- Visible outer side of a robot figure's right leg and foot; it completes a hollow leg that does not move.
- Datum: seam plane x = 0, x outward; y forward, z from the table.
- Inner half, at x = 0: five pins, 2 mm across and 2 long, at (y, z) = (−15.6, 7.2), (28, 10.5), (−9.4, 33.5), (10.6, 33.5), (0, 49).
- Body opening above the leg: this half may fill it out to x 2.15, y ±5.6, up to z 62.1.
- Ankle disc: 13.4 mm across, 1.8 thick, centred at (16.2, 0, 19.4), its face leaning 10° upward. Its 3 mm peg runs level, 3.4 mm inward from that centre.
- Steel plate in the foot: 26 x 38 x 3, centred on x 0, y 6, underside z 3.6.
- Rubber pad 1 mm thick below the sole.
- 25 N downward; dry rooms; 60,000 a year.

This side is looked at, so nothing may show through it. The holes for the pins sit in bosses 3.4 mm across at the seam, and each runs on until about 1.2 mm of wall is left. If they stopped 0.8 mm before the wall begins, 2.3 mm of plastic would lie under each, and sink marks would show. The foot's ribs and end stops start at 0.6 mm, which makes them 1 mm at the outer wall; from 1.2 mm they would grow to 1.6 mm, as thick as the wall itself, and show too.

ABS, injection moulded with a wall of nominally 1.5 mm, gives shin, knee and foot in one piece. It draws sideways from the seam and is gated under the sole. The halves are glued, since no one needs to open a leg.

The ankle disc lies on a round boss of 14 mm. A solid boss would be 4 mm thick at its middle, so it would sink or hold voids and take some seven times as long to cool as the 1.5 mm wall. This one is therefore cored from the seam side, 11 mm across, to 1.5 mm under its leaning face; the disc's peg ends in the hollow. Where the foot stands out past the boss's face, it is cut back to about 0.1 mm from the disc's edge, so the disc sinks in there. A 3.2 mm hole takes its peg. The hole is level, though the disc leans, so it lies along the draw and needs no slide.

At the top, a 2 mm thick strip completes the peg that the body encloses. In the foot, slotted cross ribs take the other half of the steel plate, with end stops beyond it.

The part in CadQuery (millimetres):

```python
"""Right leg outer."""

import math
import cadquery as cq

THIN = 1.5  # limbs and inner parts
RIB = 0.6  # at a rib's free edge; its draft makes it 1 at the outer wall
SKIN_DRAFT = 1.5
DRAFT = 0.6  # ribs, bosses and cores
PIN_D = 2  # locating pins
PLAY = 0.1  # between mouldings that stand still
HIP_RIB_Z, HIP_HEAD_T = 59.6, 2.4  # underside and thickness of the leg's head
PAD_T = 1
# rows of sections: z at the heel and at the toe, y from and to, then widths and falls of the (inner, outer) half
SOLE_ROWS = [(PAD_T, PAD_T, -21.3, 33.8, (16.4, 18.4), (-0.2, -0.2)), (2.4, 2.4, -22.5, 35, (17.5, 19.5), (-0.2, -0.2)), (9, 10, -22.5, 35, (17.6, 19.6), (0.2, 0.2)),
             (11.9, 13.5, -20.2, 34, (17.2, 18.8), (0.2, 0.2))]
TOE_ROWS = [SOLE_ROWS[-1], (12.7, 16.6, -18.7, 31, (16.6, 17.8), (0.2, 0.2)),
            (13.3, 18.6, -17.2, 26, (15.6, 16.2), (0.2, 0.2)), (13.8, 19.4, -14.6, 19, (12.4, 12.6), (0.2, 0.2))]
SHIN_ROWS = [(11.5, 15, -15.8, 16.2, (13.4, 14), (0, 0)), (17.3, 21.3, -15.4, 15.8, (13, 13.5), (-0.3, -0.3)), (19.5, 22.8, -16.5, 17, (14.1, 14.6), (0, 0)),
             (37.3, 37.6, -13, 14.5, (11, 12.6), (0.2, 0.2)), (41.8, 41.8, -9, 9, (8.2, 8.2), (0.2, 0.2))]
KNEE_ROWS = [(40.5, 40.5, -7.6, 7.6, (7.2, 7.2), (0, 0)), (44, 44, -7.6, 7.6, (7.2, 7.2), (0, 0))]
KNEECAP_ROWS = [(37.5, 37.5, 4, 12, (3.8, 3.8), (0, 0)), (43, 43, 4, 10.6, (3.6, 3.6), (0, 0))]
THIGH_ROWS = [(42.4, 42.4, -9.2, 8.6, (9.6, 8.3), (-0.2, -0.2)), (43.4, 46, -10.2, 10.8, (10.5, 9.3), (-0.2, -0.2)),
              (52.6, 52.6, -9.6, 10, (10.4, 7.2), (5.2, 0.2)), (54.3, 54.3, -8, 8.4, (8.4, 5.8), (4.4, 0.2))]
HIP_OUT, HIP_Y = 2, 5.5  # the peg that enters the pelvis
LEG_ROOM_ROWS = [(2.6, 2.6, -20.8, 33.3, (15.8, 17.8), (-0.2, -0.2)), (8.5, 10, -20.9, 33.3, (16, 18), (0.2, 0.2)), (11, 15, -18.6, 30, (15.3, 16.5), (0.2, 0.2)),
                 (12, 17.4, -14.2, 22, (12.2, 12.6), (0.2, 0.2)), (13, 18.2, -14, 14.4, (11.6, 12.2), (0.2, 0.2)), (20, 23, -14, 14.4, (11.7, 12.2), (0.2, 0.2)),
                 (36.6, 36.8, -11.6, 13, (9.6, 11.2), (0.2, 0.2)), (40.4, 40.4, -7, 7, (6.4, 6.4), (0.2, 0.2))]
THIGH_ROOM_ROWS = [(39, 39, -6, 6, (5.6, 5.6), (0, 0)), (43.7, 43.9, -6, 6, (5.6, 5.6), (-0.2, -0.2)), (44.6, 46.4, -8.6, 9.2, (8.9, 7.6), (-0.2, -0.2)),
                   (52.4, 52.4, -8, 8.4, (8.6, 5.7), (4.6, 0.2))]
LEG_PINS = [(-15.6, 7.2), (28, 10.5), (-9.4, 33.5), (10.6, 33.5), (0, 49)]  # y, z
PIN_FLOOR = 1.2  # what stays of the outer wall under a pin's hole
ANKLE_AT, ANKLE_LEAN, ANKLE_BOSS_D = (16.2, 0, 19.4), 10, 14
ANKLE_CORE_D = 11  # the hollow in the ankle's boss
ANKLE_TRIM_D = 13.4
ANKLE_PEG_D = 3
WEIGHT, WEIGHT_AT = (26, 38, 3, 5), (0, 6, 3.6)  # steel that keeps the heavy head upright: width, length, thickness, corner radius
WEIGHT_RIBS = (-6, 18)  # y of the ribs that hold it


def slope(degrees):
    return math.tan(math.radians(degrees))


def stack(rows, ruled=True, full=3.3):
    """The outer half of a leg's body, lofted through rows of D-shaped sections that lean in from the seam."""
    sections = []
    for z0, z1, y0, y1, (_, width), (_, fall) in rows:
        half = (y1 - y0) / 2
        points = []
        for step in range(17):
            a = math.pi * step / 16
            reach = (abs(math.cos(a)) ** full + abs(math.sin(a)) ** full) ** (-1 / full)
            u, v = reach * math.sin(a), -reach * math.cos(a)
            v *= 1 - u * width * slope(SKIN_DRAFT) / half
            points.append(cq.Vector(width * u, (y0 + y1) / 2 + half * v, (z0 + z1) / 2 + (z1 - z0) / 2 * v - fall * u))
        skin = cq.Edge.makeSpline(points, parameters=list(range(17)))
        seam = cq.Edge.makeLine(points[-1], points[0])
        sections.append(cq.Wire.assembleEdges([skin, seam]))
    return cq.Workplane(obj=cq.Solid.makeLoft(sections, ruled))


def taper(d, start, end, draft=DRAFT):
    """A round boss or core pin, d across at start, that widens toward end by its draft."""
    way = cq.Vector(*end) - cq.Vector(*start)
    cone = cq.Solid.makeCone(d / 2, d / 2 + way.Length * slope(draft), way.Length, cq.Vector(*start), way)
    return cq.Workplane(obj=cone)


def blade(u, v, start, end, draft=DRAFT):
    """A rib or core blade along x, u by v at start (in the order y, z), that widens toward end by its draft."""
    way = cq.Vector(*end) - cq.Vector(*start)
    more = 2 * way.Length * slope(draft)
    return (
        cq.Workplane(cq.Plane(origin=start, xDir=(0, 1, 0), normal=way.toTuple()))
        .rect(u, v)
        .workplane(offset=way.Length)
        .rect(u + more, v + more)
        .loft(ruled=True)
    )


def pilot(d, mouth, floor):
    """The hole for a tapping screw or a pin: d across where that grips, with its draft."""
    return taper(d + 0.08, mouth, floor, -DRAFT)


def skin_at(body, start, end):
    """Where a line from start first meets a body, and the normal there."""
    start, end = cq.Vector(*start), cq.Vector(*end)
    inside = cq.Edge.makeLine(start, end).intersect(body)
    at = min((v.Center() for v in inside.Vertices()), key=lambda p: (p - start).Length)
    face = body.facesIntersectedByLine(start, end - start)[0]
    return at, face.normalAt(at)


ANKLE_PLANE = cq.Plane(origin=ANKLE_AT, xDir=(0, 1, 0), normal=(1, 0, slope(ANKLE_LEAN)))


def beyond_ankle(offset=0, size=400):
    """All that lies outside the ankle's plane."""
    return cq.Workplane(ANKLE_PLANE).workplane(offset=offset).rect(size, size).extrude(size / 2)


def hip_peg():
    top = HIP_RIB_Z + HIP_HEAD_T - PLAY / 2
    return blade(2 * (HIP_Y - 0.1), top - 48, (HIP_OUT, 0, (top + 48) / 2), (0, 0, (top + 48) / 2))


def make_leg():
    far = 22
    room = stack(LEG_ROOM_ROWS).union(stack(THIGH_ROOM_ROWS))
    ribs = [taper(PIN_D + 1.4, (0, y, z), (far, y, z)) for y, z in LEG_PINS]
    for y in WEIGHT_RIBS:  # cross ribs that hold the weight
        ribs.append(blade(RIB, 8.4, (0, y, 4.2), (far, y, 4.2)))
    for s in (1, -1):  # and its end stops
        y = WEIGHT_AT[1] + s * (WEIGHT[1] / 2 + 0.45 + RIB / 2)
        ribs.append(blade(RIB, 5.2, (0, y, 2.6), (far, y, 2.6)))
    for rib in ribs:
        room = room.cut(rib)

    leg = stack(SOLE_ROWS).union(stack(TOE_ROWS, ruled=False))
    for rows in (SHIN_ROWS, KNEE_ROWS, KNEECAP_ROWS, THIGH_ROWS):
        leg = leg.union(stack(rows, full=6 if rows is KNEECAP_ROWS else 3.3))
    leg = leg.union(hip_peg())

    x, _, z = ANKLE_AT
    outside = beyond_ankle()
    leg = leg.union(taper(ANKLE_BOSS_D, (x + 3, 0, z), (x - 5, 0, z), 2).cut(outside))
    leg = leg.cut(taper(ANKLE_TRIM_D + 2 * PLAY, (x - 2, 0, z), (x + 6, 0, z), 1).intersect(outside))  # the trim sinks into the foot
    leg = leg.cut(room)

    z = WEIGHT_AT[2] + WEIGHT[2] / 2 + 0.15
    for y in WEIGHT_RIBS:
        leg = leg.cut(blade(4, WEIGHT[2] + 0.3, (WEIGHT[0] / 2 + 2 * PLAY, y, z), (0, y, z), 0.5))

    holes = []
    for y, z in LEG_PINS:  # the holes leave no lump behind the skin, which slopes
        at, normal = skin_at(leg.val(), (far, y, z), (0, y, z))
        floor = at.x - (PIN_FLOOR + PIN_D / 2 * math.hypot(normal.y, normal.z)) / abs(normal.x)
        holes.append(pilot(PIN_D + PLAY, (0, y, z), (floor, y, z)))
    for hole in holes:
        leg = leg.cut(hole)

    x, _, z = ANKLE_AT
    leg = leg.cut(taper(ANKLE_CORE_D, (x, 0, z), (x - 5, 0, z)).cut(beyond_ankle(-THIN)))  # the ankle's boss is hollow up to its face
    peg_hole = cq.Workplane("YZ", origin=(9, 0, z)).circle(ANKLE_PEG_D / 2 + PLAY).extrude(far - 9)
    return leg.cut(peg_hole)


result = make_leg()
```
